Walls of a pool robot's lift-out dirt basket. Datum: centre of its bottom edge; x rearward, z up, mm.
- Rim cap above: takes a 126 × 218 outline, corners 7.5, at z 199. Its barbs, 12 wide, catch at z 187 in front and rear wall, y ±70.
- Filter panels, pushed in from inside: 180 × 150 front and rear, 92 × 150 at the sides, corners 5, centres at z 100. Their barbs catch 2.4 from the inner face.
- Handle: 4.3 mm pegs in front and rear wall, y 0, z 196.8, fitted before the cap.
- Opening floor: 3 mm pins at x 58.3, z −3.4, knuckles ending at |y| 100.7. Its clasp hooks over an edge at z 16, front, y ±6. Notches beside the knuckles must not leak dirt.
- Guides leave 120.8 × 212.8 at the bottom, at y ±56 and x −53 and 34.
- Load: 55 N lifted; 60 N upward from springs. 30,000 a year.

Most of each wall is filter, so the frame is four corner posts with a band above and below. The posts are about 17 mm wide on the long walls and 15 mm on the short ones. At 2.4 mm thick they carry 60 N of spring force easily.

PP survives being knocked against a bin. The walls lean in by 1°, which lets the core draw out and makes the bottom 119 × 211 mm, so the basket drops between its guides. Four slides form the windows, and with them the holes for the cap's barbs and the clasp.

For the handle I cut slots that are open at the top. The pegs drop in, and the cap then closes over them, so neither wall has to be sprung apart.

Two ears at the rear carry the floor's pins, outside the knuckles. Between them a 2 mm ledge runs along the rear wall and widens at both ends, where it covers the floor's notches.

The part in CadQuery (millimetres):

```python
"""Basket frame, drawn in its place in the robot: the brief's datum lies at x 66, y 0, z 42."""

from math import cos, radians, sin, tan
import cadquery as cq

WALL = 2.5
PLATE_Z = 243.5


def rounded(width, height, r, z):
    """A rectangle with round corners, at a height."""
    return cq.Sketch().rect(width, height).vertices().fillet(r).moved(cq.Location((0, 0, z)))


def prism(width, height, r, z0, z1, draft, grow=0):
    """A rounded block from z0 that narrows toward z1."""
    end = grow - abs(z1 - z0) * tan(radians(draft))
    return (
        cq.Workplane("XY")
        .placeSketch(*[rounded(width + 2 * by, height + 2 * by, r + by, z) for z, by in ((z0, grow), (z1, end))])
        .loft(ruled=True)
    )


BASKET_X, BASKET_HALF, BASKET_Z, BASKET_WALL, BASKET_LEAN = (3, 129), 109, (42, PLATE_Z - WALL), 2.4, 1
BASKET = (BASKET_X[1] - BASKET_X[0], 2 * BASKET_HALF, 7.5)
BASKET_MID = sum(BASKET_X) / 2
FILTER_Z = 142
FILTER_H = 150
FILTER_W = (180, 92)
BASKET_IN = (BASKET_Z[1] - BASKET_Z[0]) * tan(radians(BASKET_LEAN))
BAIL_Z = BASKET_Z[1] - 2.2
BAIL_PEG = 4.4
FLOOR_HINGE = (BASKET_X[1] - BASKET_IN - 1.2, BASKET_Z[0] - 3.4)
FLOOR_PIN = (3, 12)
RIM_CLIPS = (-70, 70)
RIM_CLIP_Z = 229
CLASP_Z = 58
CLASP_HALF = 8


def filter_places():
    """The middle of each window on the wall's inner face, with z outward: front, rear, left, right."""
    inset, tilt = BASKET_WALL + (BASKET_Z[1] - FILTER_Z) * tan(radians(BASKET_LEAN)), radians(BASKET_LEAN)
    middles = [(BASKET_X[0] + inset, 0), (BASKET_X[1] - inset, 0), (BASKET_MID, inset - BASKET_HALF), (BASKET_MID, BASKET_HALF - inset)]
    return [
        cq.Plane(origin=(*xy, FILTER_Z), xDir=(-v, u, 0), normal=(u * cos(tilt), v * cos(tilt), -sin(tilt)))
        for xy, (u, v) in zip(middles, ((-1, 0), (1, 0), (0, -1), (0, 1)))
    ]


def basket_body(wall=0):
    over = 1 if wall else 0
    body = prism(*BASKET, BASKET_Z[1] + over, BASKET_Z[0] - over, BASKET_LEAN, grow=-wall + over * tan(radians(BASKET_LEAN)))
    return body.translate((BASKET_MID, 0, 0))


side, (x, z) = BASKET_HALF - BASKET_IN, FLOOR_HINGE


def ledge_outline(height, inset):
    """The ledge's outline at a height, drawn in by an inset."""
    front, back, end = x - 17 + inset, x + 1 - inset, side - inset
    leg, lip = side - 8 + inset, x - 4.5 + inset
    return (
        cq.Workplane("XY", origin=(0, 0, height))
        .moveTo(front, -end)
        .lineTo(back, -end)
        .lineTo(back, end)
        .lineTo(front, end)
        .lineTo(front, side - 6)
        .tangentArcPoint((x - 15, leg), relative=False)
        .lineTo(x - 6.5, leg)
        .tangentArcPoint((lip, side - 10), relative=False)
        .lineTo(lip, 10 - side)
        .tangentArcPoint((x - 6.5, -leg), relative=False)
        .lineTo(x - 15, -leg)
        .tangentArcPoint((front, 6 - side), relative=False)
        .close()
        .val()
    )


frame = basket_body().cut(basket_body(BASKET_WALL))
for k, place in enumerate(filter_places()):
    window = prism(FILTER_W[k // 2], FILTER_H, 5, -1, 4, -1.6, grow=-0.06)
    frame = frame.cut(cq.Workplane(obj=window.val().moved(place.location)))

# a ledge along the rear wall laps the floor's edge and shuts the notches beside the hinge ears
ledge = cq.Solid.makeLoft([ledge_outline(BASKET_Z[0], 0), ledge_outline(BASKET_Z[0] + 2, 2 * tan(radians(5)))], True)
frame = frame.union(cq.Workplane(obj=ledge).intersect(basket_body(0.6)))

# hinge ears
ear = (
    cq.Workplane("XZ")
    .workplane(offset=side - 4.5)
    .polyline([(x - 12, BASKET_Z[0] + 3), (x - 5, z - 4), (x + 4, z - 4), (x + 4, BASKET_Z[0] + 8), (x - 12, BASKET_Z[0] + 8)])
    .close()
    .extrude(3.3)
    .edges("|Y")
    .edges("<Z")
    .fillet(3)
    .cut(prism(*BASKET, *BASKET_Z[::-1], BASKET_LEAN, grow=-1.2).translate((BASKET_MID, 0, 0)))
)
frame = frame.union(ear).union(ear.mirror("XZ"))
pin = cq.Workplane("XZ").center(*FLOOR_HINGE).circle((FLOOR_PIN[0] + 0.3) / 2).extrude(120, both=True)
frame = frame.cut(pin)

# slots for the rim clips and the clasp
endwise = cq.Workplane("YZ", origin=(-5, 0, 0))
rim_clips = endwise.pushPoints([(y, RIM_CLIP_Z - 2) for y in RIM_CLIPS]).rect(14, 4).extrude(145)
frame = frame.cut(rim_clips)
clasp = cq.Workplane("YZ", origin=(-5, 0, 0)).center(0, CLASP_Z + 2.5).rect(2 * CLASP_HALF + 2, 5).extrude(20)
frame = frame.cut(clasp)

# notches for the bail
bail = (
    cq.Workplane("YZ", origin=(-5, 0, 0))
    .polyline([
        (-BAIL_PEG / 2 - 0.3, 250),
        (-BAIL_PEG / 2 - 0.2, BAIL_Z - BAIL_PEG / 2 - 0.2),
        (BAIL_PEG / 2 + 0.2, BAIL_Z - BAIL_PEG / 2 - 0.2),
        (BAIL_PEG / 2 + 0.3, 250),
    ])
    .close()
    .extrude(145)
    .edges("|X")
    .edges("<Z")
    .fillet(2.2)
)
frame = frame.cut(bail)

result = frame
```
